A floating 6204 bearing, 47 mm outside and 14 mm wide, needs a seat that stays close when a die-cast aluminium motor cover heats from 20 to 100 °C. From the floor of the cover's hub, a spring washer fills the first 2.2 mm, the bearing lies from there to 16.2 mm, and the hub ends at 17.2 mm; the hub is 57.5 mm outside, will be bored to suit this part, and should keep 3 mm of wall. The bearing brings 504 N across the axis and must slide under the washer's 90 N as the shaft grows, in 12,000 motors a year.

Bored straight into aluminium, the seat would open by about 0.04 mm more than the bearing over those 80 K. A steel sleeve grows with the bearing, and only the easing of its press opens it by some 0.02 mm more. The play starts at 0.01 mm in the bore, which measures 47.01 mm once the sleeve is pressed in, so the outer ring can still slide.

The ring is a plain shape for pressing and sintering. Bore and outside are then ground in one chucking, which keeps them concentric. The press closes the bore by about 0.03 mm, so the loose ring is ground to about 47.04 mm there; the first sleeves are measured again in their covers to set this size.

The wall is 2 mm, which leaves 3.2 mm of hub round a 51 mm hole. The outside is 0.08 mm oversize. Aluminium outgrows steel there by about 0.52 µm per kelvin, so the nominal press lasts to at least 150 °C.

The sleeve fills the whole 17.2 mm and guides the washer too. A lead-in on the outside starts the press at the inner end, and one in the bore's mouth receives the bearing.

The part in FreeCAD (millimetres):

```python
"""Bearing sleeve. z = 0 is the hub's open end, and z runs toward the hub's floor.
The outside has its size before pressing, the bore the size that it keeps once pressed in."""

import FreeCAD as App
import Part
from FreeCAD import Vector

FRAME_AT, FRAME_L = 15.5, 112
REAR_AT = FRAME_AT + FRAME_L
REAR_HUB_END = 15.5
SLEEVE_D, SLEEVE_PRESS, SLEEVE_PLAY = 51, 0.08, 0.01  # the steel seat of the floating bearing; its press holds to 150 C
REAR_BEARING, REAR_BEARING_AT = (20, 47, 14), 144  # 6204
WAVE_H = 2.2


def half_section(corners):
    """The half section (radius, z) of a round feature, to revolve about z."""
    points = [Vector(r, 0, z) for r, z in corners]
    return Part.Face(Part.makePolygon(points + points[:1]))


WAVE_SEAT = REAR_BEARING_AT + REAR_BEARING[2] + WAVE_H - REAR_AT
SLEEVE_L, SLEEVE_EDGE = WAVE_SEAT - REAR_HUB_END, 0.4
SLEEVE_OUTSIDE = [((SLEEVE_D + SLEEVE_PRESS) / 2 - x, z) for x, z in ((0, 0), (0, SLEEVE_L - 2 * SLEEVE_EDGE), (SLEEVE_EDGE, SLEEVE_L))]
SLEEVE_INSIDE = [((REAR_BEARING[1] + SLEEVE_PLAY) / 2 + x, z) for x, z in ((SLEEVE_EDGE, 0), (0, 2 * SLEEVE_EDGE), (0, SLEEVE_L))]

sleeve = half_section(SLEEVE_OUTSIDE + SLEEVE_INSIDE[::-1]).revolve(Vector(0, 0, 0), Vector(0, 0, 1), 360)

result = sleeve
Part.show(result)
```
